A ring magnet turns around the stator of our fan motor. This part holds the magnet, closes its field on the outside and ties it to hub and impeller. Quantity is 30,000 a year.

Count z rearward from the front face of the part's floor.
- Magnet: 66.8 mm outside diameter, glued in, from z = 14.5 to 34.5, flush with your open end.
- Bush: brass, 8.96 mm in diameter, goes through the centre of the floor and is riveted there. Its 13.5 mm flange bears on the inside.
- Impeller: its plastic hub, 74 mm across, is moulded over the outside and must not turn on it. The same plastic has to reach inside and form stops for the magnet at z = 14.5, between radius 29 and 33. Leave the hub at least 1.5 mm of wall.

Starting torque is 0.084 N·m, running speed is 2,950 rpm, and the rotor is balanced afterwards.

The field needs iron behind the magnet, and a deep round shape at this volume suggests drawing. DC01 sheet of 1.5 mm is drawn to a cup 70 mm outside and 34.5 mm deep. The blank is about 116 mm across, 1.7 times the cup, so one stroke is enough.

Inside, the cup measures 67 mm, which leaves 0.1 mm of glue all round the magnet. Outside, it leaves the hub 2 mm of plastic.

The corner has a 5 mm outer radius. That is 3.5 mm inside, more than twice the sheet, so the steel does not thin too far.

Six 4 mm holes on a radius of 27.5 mm let the plastic flow through the floor. The plugs lock the impeller against turning and feed the stops for the magnet. The holes end 0.5 mm short of the corner's bend, so they are pierced in flat sheet. The central hole is 9 mm, a close fit for the bush.

The part in build123d (millimetres):

```python
"""Rotor cup."""

from build123d import *

CUP_D, CUP_SHEET, CUP_DEPTH, CUP_CORNER, CUP_HOLE, CUP_KEY_D = 70, 1.5, 34.5, 5, 9, 4
CUP_KEYS = PolarLocations(27.5, 6).locations
UP = (Align.CENTER, Align.CENTER, Align.MIN)

with BuildPart() as cup:
    Cylinder(CUP_D / 2, CUP_DEPTH, align=UP)
    fillet(cup.edges().sort_by(Axis.Z)[0], CUP_CORNER)
    offset(amount=-CUP_SHEET, openings=cup.faces().sort_by(Axis.Z)[-1])
    Hole(CUP_HOLE / 2)
    with Locations(CUP_KEYS):
        Hole(CUP_KEY_D / 2)

result = cup.part
```
